On each side of a telepresence robot's head, two 4 W loudspeakers need a closed volume behind them and must send the voice both forward and outward. The datum lies on the head's flat side: x along the pod, y rearward, z outward. The speakers are 40 mm across, need 35 mm holes, and reach 11 mm behind their flange. Tapping screws, 2.9 × 9.5 mm, come from inside the head through its 2.5 mm wall at (±22, 14); the speakers' two leads, each 2.2 mm thick, enter at (0, 12) through a grommet with a 5 mm bore. A grille encloses everything: it leaves x ±51, y up to 28 and z up to 42, and its front curves from y −30 at the head to y −2 at z 35. A thousand are wanted a year, for indoor use.

Forward and outward together mean a baffle at 45 degrees, which also follows the grille's curve. I mould the box in ABS with 2 mm walls, open toward the head, whose side closes it. The grille hides it, so the looks don't matter.

It is 96 mm long, runs from y −27 to 25 and stands 35 mm out. The two speakers sit side by side, 45 mm apart, and share about 0.1 litre. Their holes are cut straight along the mould's opening direction as ellipses of 35 × 24.7 mm. On the sloping baffle these become 35 mm round, and the mould needs no slide. Square to the baffle, the slanted cut leaves 33 mm clear, enough for the speakers' baskets, which are 32 mm wide at the flange and taper.

Two posts run from the rim to the outer wall and take the screws, which bite 7 mm. At y 14 they stand clear behind the speakers' magnets. The end walls have 1.5 degrees of draft. The posts' roots are rounded by 0.8 mm and the walls' inside corners by 1 mm.

The screws alone wouldn't make the box airtight. The posts end level with the rim and take the screws' pull themselves, so nothing presses the rim to the head, least of all its front edge, 41 mm from the screws; and the leads leave 12 mm² of their grommet open. So I bed the rim in a 2 mm bead of neutral-cure silicone, about 1 ml, laid all round just before the box is screwed on. The same silicone fills the grommet round the leads, from inside the head. The box then comes off only by cutting the bead, but the speakers sit on the baffle's outside and can be changed with the box in place.

The part in build123d (millimetres):

```python
"""Speaker box."""

import math
from build123d import *

SUB = Mode.SUBTRACT
UP = (Align.CENTER, Align.CENTER, Align.MIN)
DOWN = (Align.CENTER, Align.CENTER, Align.MAX)
SIDES = (-1, 1)
PILOT = 2.3  # for 2.9 screws in plastic
ROOT_R = 0.8


def pairs(*spots):
    """Each spot on both sides of the centre line."""
    return [(s * x, *rest) for s in SIDES for x, *rest in spots]


def tan(angle):
    return math.tan(math.radians(angle))


POD_WALL = 2
BAFFLE, SPEAKER_X, SPEAKER_HOLE = (-10, 20), 22.5, 17.5
BOX_HALF, BOX_FRONT, BOX_REAR, BOX_TOP = 48, -27, 25, 35
BOX_SCREWS = pairs((22, 14))


def at(spots, z=0, plane=Plane.XY, flip=False):
    """Places on a plane, z along its normal; flip turns them over."""
    return [plane.location * Location((x, y, z), (180 * flip, 0, 0)) for x, y in spots]


def boss(d, height, taper=0.7, mode=Mode.ADD):
    """A moulded boss or core pin, d across at its free end, which lies at the place; it widens along +z."""
    Cone(d / 2, d / 2 + height * tan(taper), height, align=UP, mode=mode)


def outline(points, plane=Plane.XY):
    with BuildSketch(plane) as sketch:
        with BuildLine():
            Polyline(*points, close=True)
        make_face()
    return sketch.sketch


def inside_corners(part):
    """The sharp edges at which two faces of a piece meet in an inside corner."""
    faces = {}
    for face in part.faces():
        for edge in face.edges():
            faces.setdefault(edge, []).append((face.normal_at(edge @ 0.5), edge % 0.5))
    return ShapeList(edge for edge, sides in faces.items() if len(sides) == 2 and sides[0][0].cross(sides[1][0]).dot(sides[0][1]) < -0.3)


def box_body(inset=0):
    """The speaker box, with its baffle at 45 degrees."""
    rise = BAFFLE[1] - BAFFLE[0] - inset * math.sqrt(2)
    front, top = BOX_FRONT + inset, BOX_TOP - inset
    with BuildPart() as body:
        extrude(outline([(front - 0.2, -1 - inset), (front, front + rise), (top - rise, top), (BOX_REAR - 1.5 - inset, top), (BOX_REAR - inset, -1 - inset)], Plane.YZ), BOX_HALF + 5, both=True)
        for s in SIDES:
            split(bisect_by=Plane((s * (BOX_HALF - inset), 0, 0), z_dir=(-s, 0, -tan(1.5))))
        fillet([e for e in body.edges() if e.center().Z > -0.9 - inset], 1.5 * POD_WALL - inset)
    return body.part


with BuildPart() as box:
    add(box_body())
    add(box_body(POD_WALL), mode=SUB)
    split(bisect_by=Plane.XY)  # the rim, bedded in silicone on the head's side
    with BuildSketch(Plane.XY.offset(1)):
        with Locations(pairs((SPEAKER_X, BAFFLE[0]))):
            Ellipse(SPEAKER_HOLE, SPEAKER_HOLE / math.sqrt(2))
    extrude(amount=BOX_TOP, mode=SUB)
    with Locations(at(BOX_SCREWS)):
        boss(5.6, BOX_TOP - 1, 0.6)
    fillet(inside_corners(box.part), ROOT_R)
    with Locations(at(BOX_SCREWS, flip=True)):
        Cone(PILOT / 2 - 0.2, PILOT / 2 + 0.05, 22, align=DOWN, mode=SUB)

result = box.part
```
